This small plunger links a push button to the sprung locking pin of a prosthetic leg's turntable. Datum is the pin's tip when locked; outward is toward the button. A fixed guide has a 4.66 mm bore up to 1.65 mm outward, then a 3.3 mm bore up to 3.7 mm. The button has a blind hole, 3 mm in diameter, from 6.8 to 13.3 mm outward, and moves 3.1 mm inward. The turning part's edge lies 3.3 mm inward of the datum, and the plunger may never reach it. It must not fall out, nor hold the pin off its seat at rest. The thumb pushes with about 15 N. Sweat can get in. One goes into each of 3,000 legs a year.

Sliding in sweat under light load suits free-cutting stainless steel 303, turned and parted from bar. The plunger has two diameters. A head of 4.46 mm, 1.5 mm long, runs in the wide bore. It cannot pass the 3.3 mm bore, which keeps stem and button in the leg. At rest it stands 0.15 mm off the pin, so the pin seats fully. After the 3.1 mm stroke its face is 2.95 mm inward, 0.35 mm short of the turning edge, so it never blocks the turn. The shank is 2.94 mm thick, free in the guide and with room for adhesive in the button's 3 mm hole. At 13.15 mm overall it reaches the bottom of that hole, so thumb force goes straight into metal and not through the bond. A short cone at its end helps it into the button.

The model, in OpenSCAD:

```openscad
// Button stem. Z runs outward from the head's inner face, which at rest lies 0.15 mm outward of the locked pin's tip.
//
// LOCK_TIP, STEM_Z and GUIDE_COLLAR count from the turntable's axis.

$fn = 96;

LOCK_TIP = 23.3;
LOCK_TRAVEL = 3.1;
NOSE_D = 4.66;
STEM_Z = LOCK_TIP + 0.15;
GUIDE_COLLAR = 27;
CAP_L = 8;

head = NOSE_D / 2 - 0.1;
top = GUIDE_COLLAR + LOCK_TRAVEL + CAP_L - 1.5 - STEM_Z;

rotate_extrude()
    polygon([[0, 0], [head, 0], [head, 1.5], [1.47, 1.5], [1.47, top - 0.3], [1.2, top], [0, top]]);
```
